The hot plate of a garment press. Positions are from the centre of its pressing face, z up into its back, in mm.

- Press prints of 340 × 260 evenly, at up to 220 °C, with 3.4 kN spread over the face. Transfers must not stick.
- Heat comes from a 1,300 W tubular heater, 6.5 diameter, bent to suit. Its ends rise at (−100, ±20).
- The plate hangs on four M6 screws at (±42, ±45), through ceramic spacers of 14 outside and 9.5 bore.
- A cover is held by M5 screws at (±132, ±177), through spacers of 12 outside and 8.5 bore. All spacers seat at z = 20.6.
- Sensor, thermal fuse and earth screw need M4 threads at (−72, −50), (−100, 52) and (−110, −50), seated at z = 14.
- The cover's walls leave 295 × 386 inside.
- 2,000 a year.

Casting aluminium round the heater gives the best contact, and 2,000 a year suits a die. The plate is A380, 290 × 380 mm, faced flat and PTFE coated.

Its floor is 5 mm thick. Alone it would be too limp: the part beyond the screws, 145 mm long, would bend up 8.95 × 145⁴ / (8 × 65,000 × 3,020) = 2.5 mm. Two ribs up to z = 23 and the metal round the heater raise the stiffness about twelve times, to roughly 0.2 mm.

The heater winds through six runs along x and one across the front, with 4.25 mm of metal below and above it. Fourteen hollow saddles in the back mark where the die holds it during casting. Their tops are level with the ribs and pilots, so the casting lies steady on them for facing.

The tall bosses end in pilots that centre the ceramic spacers. Walls have 2 to 5° of draft, and the rim leaves about 3 mm to the cover for growth.

The part in FreeCAD (millimetres):

```python
"""Heat platen."""

import math

import FreeCAD as App
import Part
from FreeCAD import Vector

COVER_T = 0.91
PLATEN_L, PLATEN_W, PLATEN_T, PLATEN_RIM, RIB_TOP = 290, 380, 5, 9, 23
HEATER_D, HEATER_Z, HEATER_END, HEATER_TIP = 6.5, 7.5, (-100, 20), 23
SADDLES = [(x, side * y) for x, y in ((0, 20), (85, 53), (0, 86), (-120, 119), (-15, 152), (75, 152), (120, 60)) for side in (-1, 1)]
SADDLE_D, CHAPLET_D = 10, 4  # saddles on the die and chaplets on the heater hold it for casting
COVER_TOP = 37.5
POST_SPACER = 16
SPACER_SEAT = COVER_TOP - COVER_T - POST_SPACER
POSTS = [(x, y) for x in (-42, 42) for y in (-45, 45)]
CORNERS = [(x, y) for x in (-132, 132) for y in (-177, 177)]
SENSOR, CUTOUT, EARTH, SEAT_TOP = (-72, -50), (-100, 52), (-110, -50), 14
UP = Vector(0, 0, 1)


def heater_run():
    # Corners of the heater's serpentine
    half = [HEATER_END, (85, HEATER_END[1]), (85, 86), (-120, 86), (-120, 152), (120, 152)]
    return half + [(x, -y) for x, y in reversed(half)]


def rounded_path(points, radii):
    """Wire through the points, with its square corners rounded."""
    points = [Vector(*p) for p in points]
    edges, start = [], points[0]
    for before, corner, after, r in zip(points, points[1:], points[2:], radii):
        arc_start = corner - (corner - before).normalize() * r
        arc_end = corner + (after - corner).normalize() * r
        center = arc_start + arc_end - corner
        arc_middle = center + (corner - center).normalize() * r
        edges.append(Part.makeLine(start, arc_start))
        edges.append(Part.Arc(arc_start, arc_middle, arc_end).toShape())
        start = arc_end
    edges.append(Part.makeLine(start, points[-1]))
    return Part.Wire(edges)


def cones(places, z, r_bottom, r_top, height):
    """Upright cones standing at height z."""
    return [Part.makeCone(r_bottom, r_top, height, Vector(x, y, z)) for x, y in places]


def rounded_rect(length, width, radius, z):
    x, y = length / 2, width / 2
    corners = [(x, -y, z), (x, y, z), (-x, y, z), (-x, -y, z)]
    return rounded_path([(0, -y, z), *corners, (0, -y, z)], [radius] * 4)


def drafted_block(length, width, radius, z, height, draft):
    """Rounded block from height z, narrowing away from it."""
    inset = abs(height) * math.tan(math.radians(draft))
    return Part.makeLoft(
        [
            rounded_rect(length, width, radius, z),
            rounded_rect(length - 2 * inset, width - 2 * inset, radius - inset, z + height),
        ],
        True,
        True,
    )


def drafted_ridge(path, width, height, draft):
    """Ridge with round ends along a level path, narrowing upwards."""
    r_bottom = width / 2
    r_top = r_bottom - height * math.tan(math.radians(draft))
    edges = path.Edges
    pieces = []
    for edge in edges:
        start, end = edge.valueAt(edge.FirstParameter), edge.valueAt(edge.LastParameter)
        side = edge.tangentAt(edge.FirstParameter).cross(UP)
        top = start + UP * height
        corners = [start - side * r_bottom, start + side * r_bottom, top + side * r_top, top - side * r_top]
        section = Part.Face(Part.makePolygon(corners + corners[:1]))
        if isinstance(edge.Curve, Part.Circle):
            angle = math.degrees(edge.LastParameter - edge.FirstParameter)
            pieces.append(section.revolve(edge.Curve.Center, edge.Curve.Axis, angle))
        else:
            pieces.append(section.extrude(end - start))
    # half cones round off the ends
    first, last = edges[0], edges[-1]
    for point, outward in (
        (first.valueAt(first.FirstParameter), first.tangentAt(first.FirstParameter) * -1),
        (last.valueAt(last.LastParameter), last.tangentAt(last.LastParameter)),
    ):
        cone = Part.makeCone(r_bottom, r_top, height, point, UP, 180)
        cone.rotate(point, UP, math.degrees(math.atan2(outward.y, outward.x)) - 90)
        pieces.append(cone)
    return pieces[0].fuse(pieces[1:]).removeSplitter()


def make_heater():
    run = [(x, y, HEATER_Z) for x, y in heater_run()]
    tips = [(*run[i][:2], HEATER_TIP) for i in (0, -1)]
    path = rounded_path([tips[0], *run, tips[1]], [7] + [28] * (len(run) - 2) + [7])
    profile = Part.Wire(Part.makeCircle(HEATER_D / 2, Vector(*tips[0])))
    sheath = path.makePipeShell([profile], True, False)
    # terminal pins, insulated from the sheath
    pins = [Part.makeCylinder(1.5, 6, Vector(*tip)) for tip in tips]
    chaplets = [Part.makeCylinder(CHAPLET_D / 2, HEATER_Z, Vector(x, y, 0)) for x, y in SADDLES]
    return sheath.fuse(pins + chaplets)


def platen_bosses():
    """Places, height, thread and thread depth of the bosses on the platen's back."""
    return [(POSTS, RIB_TOP, 6, 15), (CORNERS, RIB_TOP, 5, 15), ([SENSOR, CUTOUT, EARTH], SEAT_TOP, 4, 8.5)]


def platen_casting():
    platen = drafted_block(PLATEN_L, PLATEN_W, 7, 0, PLATEN_RIM, 2)
    # ribbed back
    platen = platen.cut(
        drafted_block(PLATEN_L - 7, PLATEN_W - 7, 4, PLATEN_RIM, PLATEN_T - PLATEN_RIM, 5)
    ).removeSplitter()
    run = [(x, y, PLATEN_T) for x, y in heater_run()]
    path = rounded_path(run, [28] * (len(run) - 2))
    platen = platen.fuse(drafted_ridge(path, 14, 2 * HEATER_Z - PLATEN_T, 4)).removeSplitter()
    platen = platen.makeFillet(4, [e for e in platen.Edges if e.CenterOfMass.z > 2 * HEATER_Z - 0.01])
    rib_end = (PLATEN_W - 24 - 6.5) / 2
    ribs = [
        drafted_ridge(
            Part.makeLine(Vector(x, -rib_end, PLATEN_T), Vector(x, rib_end, PLATEN_T)), 6.5, RIB_TOP - PLATEN_T, 3
        )
        for x, y in POSTS[::2]
    ]
    platen = platen.fuse(ribs).removeSplitter()

    def rib_crossing(edge):
        # where the ribs' flanks meet the heater's ridge
        c = edge.CenterOfMass
        return abs(abs(c.x) - POSTS[-1][0]) < 4 and abs(c.y) < 165 and PLATEN_T + 0.01 < c.z < RIB_TOP - 1

    platen = platen.makeFillet(1.5, [e for e in platen.Edges if rib_crossing(e)])
    # the ribs stand clear of the spacers
    platen = platen.cut(cones(POSTS, SPACER_SEAT, 7.5, 7.8, RIB_TOP - SPACER_SEAT))
    for places, top, d, _ in platen_bosses():
        platen = platen.fuse(cones(places, PLATEN_T, d + 1.2, d + 0.5, min(top, SPACER_SEAT) - PLATEN_T))
        platen = platen.removeSplitter()
        # the tall ones end in a pilot for their spacer
        platen = platen.fuse(cones(places, PLATEN_T, d / 2 + 2, d / 2 + 1.4, top - PLATEN_T))
        platen = platen.removeSplitter()
    # level with ribs and pilots: the casting lies on them to be faced
    platen = platen.fuse(cones(SADDLES, PLATEN_T, 9.5, 8.5, RIB_TOP - PLATEN_T)).removeSplitter()
    platen = platen.makeFillet(1, [e for e in platen.Edges if abs(e.CenterOfMass.z - PLATEN_T) < 0.01])
    return platen.cut(
        cones(SADDLES, HEATER_Z + 1, SADDLE_D / 2 - 0.5, SADDLE_D / 2 + 0.5, RIB_TOP - HEATER_Z - 1)
    )


platen = platen_casting().cut(make_heater())
for places, top, d, depth in platen_bosses():
    platen = platen.cut([Part.makeCylinder(d / 2, depth, Vector(x, y, top - depth)) for x, y in places])

result = platen
Part.show(result)
```
